The last gear of a welding robot turns the torch with up to 20 N·m and leaves a 50 mm passage for its cable; 500 are made a year. Measured backward from the rear face of its roller bearing (bore 55 mm, clamped by six M5 screws on a 65 mm circle that come through from the front), a 17-tooth pinion of module 1 has its teeth from 6.5 to 21 mm, 48.5 mm beside the axis, and a lip seal for a 55 mm shaft sits from 22.5 to 27.5 mm. A loose second gear, 4 mm wide with a 55 mm bore, must ride directly behind the teeth under the same pinion, pushed round by three springs of 4 x 12 mm with 26 N each, which lie crosswise at 32.5 mm radius, and held by a 55 mm circlip of low section, 1.5 mm thick and 53.8 mm inside; a zeroing feeler reaches in to 38 mm radius, 4.5 mm behind the bearing, and the housing is bored 83 mm.

A centre distance of 48.5 mm with 17 teeth leaves 80 for this gear, 82 mm over the tips. I turn it from 42CrMo4, hob the teeth and harden them to 52 HRC. At 20 N·m the tooth force is 20 / 0.04 = 500 N, and the springs, which press the loose gear against the pinion's other flank, add 3 × 26 × 32.5 / 40 = 63 N. On the 9 mm wide teeth that bends the root with about 563 / (9 × 0.43) = 145 MPa.

In front, a 3 mm spigot centres the gear in the bearing. The hub there is 76 mm across. It takes the M5 threads with 3 mm of steel outside them, and has the small notch for the feeler.

Behind the teeth, a 55 mm sleeve carries the loose gear, the circlip and the seal, whose track is ground. With the 50 mm passage its wall is 2.5 mm, and 1.9 under the circlip's groove. Three pockets in the rear face of the teeth, 2.1 mm deep, hold half of each spring.

The model, in build123d:

```python
"""Ring gear. z runs forward along its axis, and the rear face of the roller bearing lies at z = 88."""

from math import acos, cos, degrees, pi, radians, sin, tan
from typing import NamedTuple
from build123d import *

def polar(r, angle):
    return r * cos(radians(angle)), r * sin(radians(angle))


def circle(d, count, first=0.0):
    """Points evenly spaced on a bolt circle."""
    return [polar(d / 2, first + 360 * k / count) for k in range(count)]


def at(origin, normal, across=None):
    """A place whose z is the normal of a face."""
    return Plane(origin, across or (Y if abs(normal[0]) > 0.999 else X), normal).location


def radial(r, y, angle):
    """A place on a round face about the y axis; the angle counts from x toward z."""
    return Rot(0, -angle, 0) * at((r, y, 0), X)


X = (1, 0, 0)
Y = (0, 1, 0)
BACK, NEAR, DOWN = (-1, 0, 0), (0, -1, 0), (0, 0, -1)
CUT = Mode.SUBTRACT
PITCH = {3: 0.5, 4: 0.7, 5: 0.8, 6: 1, 8: 1.25, 10: 1.5, 12: 1.75, 16: 2, 24: 1.5, 36: 2}
LEAD = 0.5  # lead-in chamfer
PLAY = 0.04  # off every spigot
GROUND = 0.02
BACKLASH = 0.06  # off each gear's teeth
BOND = 0.03  # play of the seats that take retaining compound
TIGHT = 0.01


class Holes(NamedTuple):
    """Like holes in one face.
    kind: clear (through), blind, tap (blind), tap through, ream (through), dowel (reamed, blind), sink (flat floor),
    bored (flat floor, sized) or fit (bored, with a lead-in)."""
    face: Location
    d: float
    depth: float
    kind: str = "clear"
    points: tuple = ((0, 0),)

    def places(self, lift=0.0):
        return [self.face * Pos(x, y, lift) for x, y in self.points]

    def floors(self):
        return self.places(-self.depth)

    def under(self, d, depth, kind="clear"):
        """Smaller holes that go on from the floors of these."""
        return Holes(self.face * Pos(0, 0, -self.depth), d, depth, kind, self.points)

    def threads(self):
        return [{"male": False, "d": self.d, "pitch": PITCH[self.d], "from": a.position, "to": b.position}
                for a, b in zip(self.places(), self.floors())]


LINK_LENGTH = 600
FOREARM = 620
PASSAGE = 50


class Servo(NamedTuple):
    frame: float
    lengths: tuple  # stator, brake, resolver
    flange: float
    pilot: float
    bolt_circle: float
    screw: int
    shaft: float
    shaft_length: float
    key: float
    centre: int = 0  # the thread in the shaft's end

    def bolts(self):
        return circle(self.bolt_circle, 4, 45)

    def centre_hole(self):
        return Holes(Pos(0, 0, self.shaft_length), self.centre, 14, "tap")

    def keyway(self):
        """From the axis to the floor of the keyway in a hub."""
        return self.shaft / 2 + KEY_RISE * self.key + 0.2

    def sockets(self):
        """The mouths of the power and the resolver socket."""
        if self.frame > 60:
            return [at((0, self.frame / 2 + SOCKET_HEIGHT, -z), Y)
                    for z in (self.lengths[0] + self.lengths[1] / 2, sum(self.lengths) - self.lengths[2] / 2)]
        return [at((x, self.frame / 2 + 4.5, -self.lengths[0]), DOWN) for x in (-9.5, 6)]


SOCKET_HEIGHT = 18
KEY_RISE = 0.4  # of its width, a key stands out of its shaft (DIN 6885)
ROLL_MOTOR = Servo(60, (62, 26, 20), 7, 50, 70, 5, 11, 30, 4)
ROLL_FLANGE = 10
ROLL_HEIGHT = 28
ROLL_SPIGOT = (56, 3)
A1_GAUGE_Z = 208
RIM_R = 166
A2_GAUGE_R = 131
A2_GAUGE_Y = -121
A2_GAUGE_ANGLE = 248
A2_GAUGE_LEAN = 20
FOOT_HUB_R = 86
HEAD_HUB_R = 71
ARM_LUG_ANGLES = (20, 34)
A3_GAUGE_Y = -123
NECK_FRONT = 230
ROLL_MODULE = 1.5
ROLL_PINION = 42
ROLL_FACE = 12
ADAPTER = 10
ROLL_RING_BORE = 80
ROLL_RING_WIDTH = 16
ROLL_RING_SHOULDERS = (91, 111)
ROLL_RING_X = 201
ROLL_RING_FRONT, NIP = ROLL_RING_X + ROLL_RING_WIDTH, 0.2
ROLL_SEAL_X = 178
ROLL_HUB_D = 106
ROLL_HUB_PILOT = 4
ROLL_BORE = 57
A4_NOTCH = (NECK_FRONT + 2, 84)
NEAR_PRONG = -80
FAR_PRONG = 72
EAR = (55, 16)
TRUNNION_D = 50
TIP_BEARING_Y = 76
CHEEK_OUTER = NEAR_PRONG + 1.5
RING_BACK = 58
TOOL_MODULE = 1
TOOL_WHEEL = 80
TOOL_TEETH_X = (72, 81)
SCISSOR_X, SCISSOR_TWIST, SNAP_RING = TOOL_TEETH_X[0] - 4, degrees(4 * BACKLASH / TOOL_MODULE / TOOL_WHEEL), (53.8, 58.4, 1.5)
SPRING_FITTED = 12
SPRING_POCKET = (6, 12.4, 2.1)
SPRING_PLACES = [Rot(0, 0, angle) * Pos(32.5, 0, TOOL_TEETH_X[0]) for angle in (30, 150, 270)]
HUB_Y = (63, FAR_PRONG - 1.5)
BEARING_D = 22
BEARING_WIDTH = 7
ROLLER_BORE = 55
ROLLER_X = 88
FLANGE_BOLTS = circle(65, 6)
NEEDLE_BORE = 6
TRUNNION_SPIGOT = (28, 3)
A6_GAUGE_X, GEAR_HUB_R = 83.5, 38
RING_GEAR_HOLES = Holes(Pos(0, 0, ROLLER_X), 5, 10, "tap", FLANGE_BOLTS)
A2_NOTCH_R = FOOT_HUB_R - 0.3
A2_NOTCH_Y = A2_GAUGE_Y + (A2_GAUGE_R - A2_NOTCH_R) * tan(radians(A2_GAUGE_LEAN))
ZERO_MARKS = {piece: [Holes(place, 3, 0.8, "blind") for place in places] for piece, places in {
    "Column": [at((-RIM_R, 0, A1_GAUGE_Z), BACK)],
    "Link arm": [radial(A2_NOTCH_R, A2_NOTCH_Y, A2_GAUGE_ANGLE),
                 Pos(0, 0, LINK_LENGTH) * radial(HEAD_HUB_R - 1.5, A3_GAUGE_Y, sum(ARM_LUG_ANGLES) / 2)],
    "Fork": [at((A4_NOTCH[0] - FOREARM - 0.1, A4_NOTCH[1], 0), BACK)],
    "Wrist body": [at((EAR[0], CHEEK_OUTER + 1, EAR[1]), NEAR)],
    "Ring gear": [at((0, -GEAR_HUB_R - 0.1, A6_GAUGE_X), NEAR)]}.items()}


def outline(corners):
    """A polygon; a third number rounds that corner."""
    bends = []
    for before, (x, y, *radius), after in zip([corners[-1], *corners], corners, [*corners[1:], corners[0]]):
        corner = Vector(x, y)
        if radius:
            back, on = ((Vector(c[:2]) - corner).normalized() for c in (before, after))
            r, half = radius[0], acos(back.dot(on)) / 2
            bends.append([corner + back * (r / tan(half)), corner + (back + on).normalized() * (r / sin(half) - r),
                          corner + on * (r / tan(half))])
        else:
            bends.append([corner])
    with BuildSketch() as sketch:
        with BuildLine():
            for bend, following in zip(bends, [*bends[1:], bends[0]]):
                if len(bend) > 1:
                    ThreePointArc(*bend)
                Line(bend[-1], following[0])
        make_face()
    return sketch.sketch


def turn(profile, place=Location(), mode=Mode.ADD):
    """Revolves a profile (r, z) about the z axis of a place."""
    revolve(place * (Plane.XZ * outline(profile)), Axis(place.position, place.z_axis.direction), mode=mode)


def tube(bore, d, z0, z1):
    return [(bore / 2, z0), (d / 2, z0), (d / 2, z1), (bore / 2, z1)]


def spigot(d, height, play=PLAY):
    """The profile of a pilot with its lead-in."""
    r = (d - play) / 2
    return [(0, 0), (r, 0), (r, height - LEAD), (r - LEAD, height), (0, height)]


def drill(*rows):
    """Cuts rows of holes; a blind thread has its tap drill three pitches deeper."""
    for row in rows:
        r, z = row.d / 2, -row.depth
        profile = [(0, 0), (r + LEAD, 0), (r, -LEAD)] if row.kind == "fit" else [(0, 0), (r, 0)]
        if row.kind == "tap":
            core, floor = r - PITCH[row.d] / 2, z - 3 * PITCH[row.d]
            profile += [(r, z), (core, z), (core, floor), (0, floor - core * tan(radians(31)))]
        elif row.kind == "dowel":
            profile += [(r, z), (r - 0.1, z), (r - 0.1, z - 0.6), (0, z - 0.6 - (r - 0.1) * tan(radians(20)))]
        else:
            profile += [(r, z), (0, z - r * tan(radians(31)) * (row.kind == "blind"))]
        with BuildPart() as tool:
            turn(profile)
        add([place * tool.part for place in row.places()], mode=CUT)


def half_tooth(module, teeth, r, backlash):
    """Half the angle of an involute tooth of 20 degrees at a radius."""
    involute = lambda a: tan(a) - a
    base = module * teeth / 2 * cos(radians(20))
    return degrees((pi / 2 - backlash / module) / teeth + involute(radians(20)) - involute(acos(min(base / r, 1))))


def gear_outline(module, teeth):
    radii = [module * (teeth / 2 + k) for k in (-1.25, 0, 1)]
    flank = [(r, half_tooth(module, teeth, r, BACKLASH)) for r in radii]
    with BuildSketch() as sketch:
        with BuildLine():
            for k in range(teeth):
                up, down, following = ([polar(r, 360 * n / teeth + s * a) for r, a in flank] for n, s in ((k, -1), (k, 1), (k + 1, -1)))
                ThreePointArc(*up)
                Line(up[2], down[2])
                ThreePointArc(*down[::-1])
                Line(down[0], following[0])
        make_face()
    return sketch.sketch


def tooth_gaps(module, teeth):
    with BuildSketch() as sketch:
        Circle(module * (teeth / 2 + 2))
        add(gear_outline(module, teeth), mode=CUT)
    return sketch.sketch


ADAPTER_BACK, _r, _bore, _floor = -ROLL_FLANGE - ADAPTER, ROLL_SPIGOT[0] / 2, ROLL_MOTOR.pilot / 2, -ROLL_FLANGE - ROLL_SPIGOT[1] - 0.5
_r, _top = ROLL_MODULE * (ROLL_PINION / 2 + 1), ROLL_HEIGHT + ROLL_FACE
A4_GEAR_X = (ROLL_SEAL_X + 1, ROLL_RING_FRONT - ROLL_HUB_PILOT - NIP)
_r, _bore, _shoulder, (_back, _front) = ROLL_RING_BORE / 2, ROLL_BORE / 2, ROLL_RING_SHOULDERS[0] / 2, A4_GEAR_X
_r = (ROLL_HUB_D - GROUND) / 2
_r, _journal, _nose, _seat = (BEARING_D + BOND) / 2, (TRUNNION_D + TIGHT) / 2, HUB_Y[1] - TRUNNION_SPIGOT[1], TIP_BEARING_Y + BEARING_WIDTH
FLAT_LENGTH = 6
PINION_START = 47
PINION_FLAT, _r = PINION_START + FLAT_LENGTH / 2, NEEDLE_BORE / 2
_r, _pilot = TOOL_MODULE * (TOOL_WHEEL / 2 + 1), spigot(ROLLER_BORE, 3)[1:4]
RING_GEAR_PROFILE = [(PASSAGE / 2, RING_BACK + 1), (ROLLER_BORE / 2 - LEAD, RING_BACK + 1), (ROLLER_BORE / 2, RING_BACK + 2),
                     (ROLLER_BORE / 2, TOOL_TEETH_X[0]), (_r, TOOL_TEETH_X[0]), (_r, TOOL_TEETH_X[1]),
                     (GEAR_HUB_R, TOOL_TEETH_X[1]), (GEAR_HUB_R, ROLLER_X), *((r, ROLLER_X + z) for r, z in _pilot),
                     (PASSAGE / 2, ROLLER_X + 3)]
SNAP_X = SCISSOR_X - SNAP_RING[2]


def spring_pockets(hand):
    """Where the pockets of the ring gear (1) or the scissor gear (-1) lie; each spring bears on one end of either."""
    shift = hand * (SPRING_FITTED - SPRING_POCKET[1]) / 2
    return [Rot(0, 0, SCISSOR_TWIST * (hand < 0)) * place * Pos(0, shift) for place in SPRING_PLACES]


def cut_pockets(hand):
    with BuildSketch(*spring_pockets(hand)) as pockets:
        RectangleRounded(*SPRING_POCKET[:2], 1)
    extrude(pockets.sketch, hand * SPRING_POCKET[2], mode=CUT)


with BuildPart() as gear:
    turn(RING_GEAR_PROFILE)
    extrude(Plane.XY.offset(TOOL_TEETH_X[0]) * tooth_gaps(TOOL_MODULE, TOOL_WHEEL), TOOL_TEETH_X[1] - TOOL_TEETH_X[0], mode=CUT)
    turn(tube(*SNAP_RING[:2], SNAP_X, SCISSOR_X), mode=CUT)
    cut_pockets(1)
    drill(RING_GEAR_HOLES, *ZERO_MARKS["Ring gear"])

result = gear.part
```
